This half-shell is the body side of a toy robot's left upper arm, between shoulder knuckle and elbow. All positions are in mm from the elbow axis, on the plane where the arm's two halves meet.

- Outer half: locating pins of 2 mm, 6.9 ahead and 10.1 up, and 8.6 behind and 8.3 up. A screw post stands on the elbow axis; its tip, 4.2 in diameter, reaches 1 past the plane, and it takes a 2.3 × 8 screw with a 4.4 head. The halves are also glued together along the seam.
- Forearm: barrel 19 in diameter, side face 7.6 from the plane, bore 7.9. A squeezed rubber ring in the outer half presses it against this half, so that the elbow keeps its pose. It bends forward by 100° and must stop at both ends on this arm. Its own two end faces are level behind the axis and 55° below level ahead, when straight.
- Shoulder knuckle: neck 11 in diameter, entering from above. It ends in a flange of 16.4 × 13, from 12.4 to 13.7 up, which must not pull out.
- Load: 20 g, held 60 from the elbow.
- Yearly need: 100,000.

The forearm's faces settle the lower edge. Behind the axis I make it level, which stops the straight arm. Ahead it rises at 45°, which is 180 − 45 = 135° round from level behind. The forearm's front face lies at 180 + 55 = 235° when the arm is straight, and bending by 100° brings it to 135°, exactly on this edge.

The top wall ends 15.5 mm up. Its underside sits 0.2 mm above the knuckle's flange, and the 11.1 mm hole fits the neck, so the flange cannot pull through.

At the elbow a 7.6 mm pivot enters the forearm's bore, with a small thrust face at 7.62 mm from the seam. The elbow screw runs through the pivot, and its head is sunk in the side that faces the body. The 20 g load makes only 12 mN m, so the pivot is sized by the screw inside it.

Two sockets take the locating pins, and the glue keeps the seam shut at the top, where there is no screw. It is an ABS moulding with about 1.6 mm of wall, drawn straight off the seam. Below the lower edge, though, a plain cheek would be 11.4 − 7.8 = 3.6 mm thick, and would show sink marks. Its outer face therefore has a groove there, 2 mm deep and from 3.8 to 5.6 mm off the axis, which leaves 1.6 mm. It lies below that edge only: from level behind, round under the axis, to the 45° slope ahead. Above the edge the arm's cavity reaches 8.9 mm from the seam, and the groove would leave just 0.5 mm over it. The cheek stays 2.5 mm thick there, and up to 3.8 mm at the thrust face, so a faint sink mark may remain on the side that faces the body.

CAD program (build123d, mm):

```python
"""Left inner upper arm. The origin lies on the shoulder's axis, 32.5 above the elbow axis; x = 0 is the plane where the halves meet.
The robot's body is toward -x, its front toward -y, and z points up."""

from functools import cache
from math import acos, cos, radians, sin, tan
from build123d import *

def rect(u0, u1, v0, v1, radius=0):
    return [(u0, v0, radius), (u1, v0, radius), (u1, v1, radius), (u0, v1, radius)]


WALL = 1.7
DRAFT = 1
PIN_DRAFT = 0.7
CORE_DRAFT = 0.55
PAST = 4  # posts and tubes run an eighth of this past the seam before they are trimmed
SLIP = 0.1  # on the diameter of a peg that only locates
PILOT, CLEAR, COUNTERBORE = 1.9, 2.6, 4.8  # pilot and clearance holes
POST_D, TUBE_D, SPIGOT_D, SPIGOT_H = 5, 7, 4.2, 1
SEAT = 2.6  # from the seam to the face under a screw's head
PEG_D, PEG_H, PEG_POST_D = 2, 3, 4.2
ARM_GLAND = 1.15
UPPER_ARM = 32.5
ARM_TOP = -17
ARM_PIN_D = 7.6
THRUST_R = 5.2
ARM_U, BARREL_U, BARREL_R, CHEEK_R = 10.6, 7.6, 9.5, 7.5
UPPER_ARM_SIDE = [(-10.8, UPPER_ARM + ARM_TOP, 3), (-10.8, 10.8, 0), (0, 0, 0), (11, 0, 0), (11.4, UPPER_ARM + ARM_TOP, 3.6)]
ARM_PINS = [(-6.9, 10.1), (8.6, 8.3)]


def spot(axis, u, v, h):
    """The point at h along an axis; u and v are y, z for X, then x, z for Y, and x, y for Z. h may be a function of u and v."""
    h = h(u, v) if callable(h) else h
    return Vector({"X": (h, u, v), "Y": (u, h, v), "Z": (u, v, h)}[axis])


def lean(length, angle=DRAFT):
    return abs(length) * tan(radians(angle))


def polar(at, radius, angle):
    return at[0] + radius * cos(radians(angle)), at[1] + radius * sin(radians(angle))


def inset(points, depth):
    """An outline moved inward by one depth, or by one for each corner. A corner is (u, v) or (u, v, radius)."""
    flat = [Vector(p[0], p[1]) for p in points]
    sense = 1 if sum(a.cross(b).Z for a, b in zip(flat, flat[1:] + flat[:1])) > 0 else -1
    moved = []
    for i, p in enumerate(flat):
        d = depth[i] if isinstance(depth, (list, tuple)) else depth
        before, after = (p - flat[i - 1]).normalized(), (flat[(i + 1) % len(flat)] - p).normalized()
        q = p + Vector(0, 0, sense).cross(before + after) * (d / (1 + before.dot(after)))
        radius = points[i][2] if len(points[i]) > 2 else 0
        convex = 1 if before.cross(after).Z * sense > 0 else -1
        moved.append((q.X, q.Y, radius and max(radius - convex * d, 0.2)))
    return moved


def outline(axis, points, h):
    """The closed wire of an outline, with its corners rounded."""
    flat, corners = [Vector(p[0], p[1]) for p in points], []
    for i, p in enumerate(flat):
        radius = points[i][2] if len(points[i]) > 2 else 0
        a, b = (flat[i - 1] - p).normalized(), (flat[(i + 1) % len(flat)] - p).normalized()
        half = acos(max(-1, min(1, a.dot(b)))) / 2
        arc = [p + a * (radius / tan(half)), p + (a + b).normalized() * (radius / sin(half) - radius), p + b * (radius / tan(half))] if radius else [p]
        corners.append([spot(axis, q.X, q.Y, h) for q in arc])
    edges = []
    for this, following in zip(corners, corners[1:] + corners[:1]):
        edges += [Edge.make_three_point_arc(*this)] if len(this) > 1 else []
        edges.append(Edge.make_line(this[-1], following[0]))
    return Wire(edges)


def tiers(axis, points, *levels):
    """An outline carried along an axis through levels of (height, inset): drafted walls with chamfers."""
    return Solid.make_loft([outline(axis, inset(points, depth), h) for h, depth in levels], ruled=True)


def prism(axis, points, start, end, draft=DRAFT):
    """An outline, at its true size at start, extruded to end. It narrows by the draft, or widens if that is negative."""
    if not draft:
        return Solid.extrude(Face(outline(axis, points, start)), spot(axis, 0, 0, end - start))
    return tiers(axis, points, (start, 0), (end, lean(end - start, draft)))


def turned(axis, at, profile, side=1):
    """A profile of (radius, height) revolved about an axis through at."""
    section = Face(Wire.make_polygon([spot(axis, *polar(at, r, 40), side * h) for r, h in profile]))
    return Solid.revolve(section, 360, Axis(spot(axis, *at, 0), spot(axis, 0, 0, 1)))


def peg(axis, at, d, start, end, draft=0):
    """A round of diameter d at start. It narrows by the draft toward end, or widens if that is negative."""
    return turned(axis, at, [(0, start), (d / 2, start), (d / 2 - lean(end - start, draft), end), (0, end)])


def half_space(axis, seam, side):
    return prism(axis, rect(-400, 400, -400, 400), seam, seam + side * 200, 0)


def post(axis, at, seam, side, depth, d=POST_D, pilot=PILOT, reach=45):
    """A screw post that stands from the shell's wall up to the seam; its pilot hole is depth deep."""
    profile = [(pilot / 2, -PAST / 8), (d / 2, -PAST / 8), (d / 2 + lean(reach, PIN_DRAFT), reach), (0, reach), (0, depth),
               (pilot / 2 - lean(depth, CORE_DRAFT), depth)]
    return turned(axis, at, profile, side).translate(spot(axis, 0, 0, seam))


def spigot(axis, at, seam, side):
    """The tip of a screw post, which crosses the seam and centres the other half."""
    profile = [(PILOT / 2 + 0.15, 0), (SPIGOT_D / 2, 0), (SPIGOT_D / 2, 0.3 - SPIGOT_H), (SPIGOT_D / 2 - 0.3, -SPIGOT_H), (PILOT / 2 + 0.15, -SPIGOT_H)]
    return turned(axis, at, profile, side).translate(spot(axis, 0, 0, seam))


def tube(axis, at, seam, side, reach=45):
    """The tube that carries a screw's head down to the seam, with a recess for the spigot."""
    recess = SPIGOT_D / 2 + 0.05
    profile = [(recess, -PAST / 8), (TUBE_D / 2, -PAST / 8), (TUBE_D / 2 + lean(reach, PIN_DRAFT), reach), (0, reach), (0, SEAT + 1), (CLEAR / 2, SEAT + 1),
               (CLEAR / 2, SPIGOT_H), (recess, SPIGOT_H)]
    return turned(axis, at, profile, side).translate(spot(axis, 0, 0, seam))


def counterbore(axis, at, seam, side):
    return peg(axis, at, COUNTERBORE, seam + side * SEAT, seam + side * 45, -PIN_DRAFT)


def dowel(axis, at, seam, side, d=PEG_D, long=PEG_H):
    """A moulded pin that leaves the half on that side at the seam, with a lead-in. Long ones have draft."""
    tip = d / 2 - (lean(long, PIN_DRAFT) if long > 6 else 0)
    return turned(axis, at, [(0, 0), (d / 2, 0), (tip, 0.4 - long), (tip - 0.4, -long), (0, -long)], side).translate(spot(axis, 0, 0, seam))


def dowel_post(axis, at, seam, side, d=PEG_POST_D, reach=45):
    """The post under a moulded pin, or round its socket."""
    return peg(axis, at, d, seam - side * PAST / 8, seam + side * reach, -PIN_DRAFT)


def dowel_socket(axis, at, seam, side):
    return peg(axis, at, PEG_D + SLIP, seam - side, seam + side * (PEG_H + 0.6))


ELBOW = (0, -UPPER_ARM)


def about_elbow(points):
    return [(p[0], p[1] - UPPER_ARM, *p[2:]) for p in points]


@cache
def upper_arm_skin(side):
    chamfer = [1.3, 0.6, 0.2, 0.6, 1.8]
    with BuildPart() as skin:
        add(tiers("X", about_elbow(UPPER_ARM_SIDE), (0, 0), (side * (ARM_U - 2.4), 0.16), (side * (ARM_U - 0.8), [0.16 + 0.3 * c for c in chamfer]),
                  (side * ARM_U, chamfer)))
        add(turned("X", ELBOW, [(0, -1), (CHEEK_R + 0.1, -1), (CHEEK_R - 0.1, ARM_U - 0.3), (CHEEK_R - 1.1, ARM_U + 0.8), (4.2, ARM_U + 0.8),
                                (3.6, ARM_U + 0.1), (0, ARM_U + 0.1)], side))
        if side < 0:
            add(counterbore("X", ELBOW, 0, side), mode=Mode.SUBTRACT)
            groove = turned("X", ELBOW, [(3.84, ARM_U - 1.2), (5.56, ARM_U - 1.2), (5.6, ARM_U + 1), (3.8, ARM_U + 1)], side)
            add(groove - prism("X", about_elbow(UPPER_ARM_SIDE), side * 9, side * 12), mode=Mode.SUBTRACT)  # thins the cheek below the arm's lower edge
        add(half_space("X", 0, side), mode=Mode.INTERSECT)
    return skin.part


@cache
def upper_arm_room(side):
    back, cheek = -2 * side, BARREL_U + 0.2
    with BuildPart() as room:
        add(tiers("X", about_elbow(UPPER_ARM_SIDE), (back, WALL - 0.1), (side * (ARM_U - 2.7), WALL + 0.1), (side * (ARM_U - WALL), WALL + 1.1)))
        add(peg("X", ELBOW, 2 * BARREL_R + 0.5, side * cheek, back, -DRAFT))  # room for the forearm's barrel
        add(peg("Z", (0, 0), 11.1, ARM_TOP + 1, ARM_TOP - 3))
        face = BARREL_U + (ARM_GLAND if side > 0 else 0.02)  # the friction ring lies in the outer half
        if side > 0:
            add(peg("X", ELBOW, 2 * THRUST_R + 1.4, 0, face))
        journal = [(2.2, 5.4), (ARM_PIN_D / 2 - 0.4, 5.4), (ARM_PIN_D / 2, 5.8), (ARM_PIN_D / 2, face), (THRUST_R, face), (THRUST_R + 0.1, 12), (2.2, 12)]
        add(turned("X", ELBOW, journal, side), mode=Mode.SUBTRACT)
        add(post("X", ELBOW, 0, side, 9) if side > 0 else tube("X", ELBOW, 0, side), mode=Mode.SUBTRACT)
        add([dowel_post("X", at, 0, side, 3.8, 12) for at in about_elbow(ARM_PINS)], mode=Mode.SUBTRACT)
        if side < 0:
            add([dowel_socket("X", at, 0, side) for at in about_elbow(ARM_PINS)])
    return room.part


@cache
def upper_arm_half(side):
    with BuildPart() as half:
        add(upper_arm_skin(side))
        add(upper_arm_room(side), mode=Mode.SUBTRACT)
        if side > 0:
            add([spigot("X", ELBOW, 0, side)] + [dowel("X", at, 0, side) for at in about_elbow(ARM_PINS)])
    return half.part


result = upper_arm_half(-1)
```
